The forearm of a 5 kg robot needs its straight, hollow middle. Its two end faces lie 250 mm apart; take one as z = 0. A rubber lip presses on each face near Ø72, and the ports next to them are Ø75 outside.

At both ends a machined aluminium fitting reaches 22 mm inside, on a Ø68.38 spigot, and is bonded there. A Ø3 dowel stands out of each spigot to radius 35.4, 3 mm in from the end face. Both dowels lie on the same side, and they set the angle between the ends.

Worst bending is 207 N·m, and twist is far less. Four wires run through. It is painted and seen; make 4,000 a year.

A constant round section calls for stock tube: 6061-T6, Ø75 to run flush with the ports, sawn and faced to 250 mm.

I take a 4 mm wall. The ends are bored to Ø68.5 for 22 mm, which leaves 3.25 mm and a 0.06 mm gap all round for adhesive. There 207 N·m gives 207,000 / 12,600 = 16 MPa. The adhesive sees 207,000 / (π × 34.25² × 22) = 2.6 MPa in shear.

Each dowel needs a way in. A notch 3.02 mm wide and 5 mm deep is milled inside each end, out to radius 36. It stops 1.5 mm short of the outside, so nothing shows, and the adhesive fills it, so the lip finds a closed face. Both notches are cut on the same side, the second clocked from the first, since any error there twists the wrist against the elbow.

The model, in CadQuery:

```python
"""Forearm tube."""

import cadquery as cq

FOREARM = 376
LEAD_IN = 0.4
KEY_D, KEY_PLAY = 3, 0.02  # dowels that clock the arm's tubes


class Small:
    port_d, port_x = 75, 48.5
    gap = 4.5


SMALL = Small()
BEND_RIM = 68.5
FORE_TUBE_WALL = 4
SPIGOT_D = 68.5
SPIGOT_LENGTH = 22
END_NOTCH_R, END_NOTCH_DEPTH, END_NOTCH_CORNER = 36, 5, 1  # the dowel's notch inside each end of the tube
FORE_TUBE_LENGTH = FOREARM - BEND_RIM - SMALL.port_x - 2 * SMALL.gap

seat = cq.Workplane("XY").circle(SPIGOT_D / 2).extrude(SPIGOT_LENGTH)
notch = (
    cq.Workplane("XY")
    .box(END_NOTCH_R, KEY_D + KEY_PLAY, END_NOTCH_DEPTH, centered=(False, True, False))
    .edges("|Z")
    .fillet(END_NOTCH_CORNER)
)

tube = (
    cq.Workplane("XY")
    .circle(SMALL.port_d / 2)
    .circle(SMALL.port_d / 2 - FORE_TUBE_WALL)
    .extrude(FORE_TUBE_LENGTH)
    .cut(seat)
    .cut(seat.translate((0, 0, FORE_TUBE_LENGTH - SPIGOT_LENGTH)))
)
tube = tube.faces("<Z or >Z").edges(cq.selectors.RadiusNthSelector(0)).chamfer(LEAD_IN)
tube = tube.faces("<Z or >Z").edges(cq.selectors.RadiusNthSelector(-1)).chamfer(0.3)
tube = tube.cut(notch).cut(notch.translate((0, 0, FORE_TUBE_LENGTH - END_NOTCH_DEPTH)))

result = tube
```
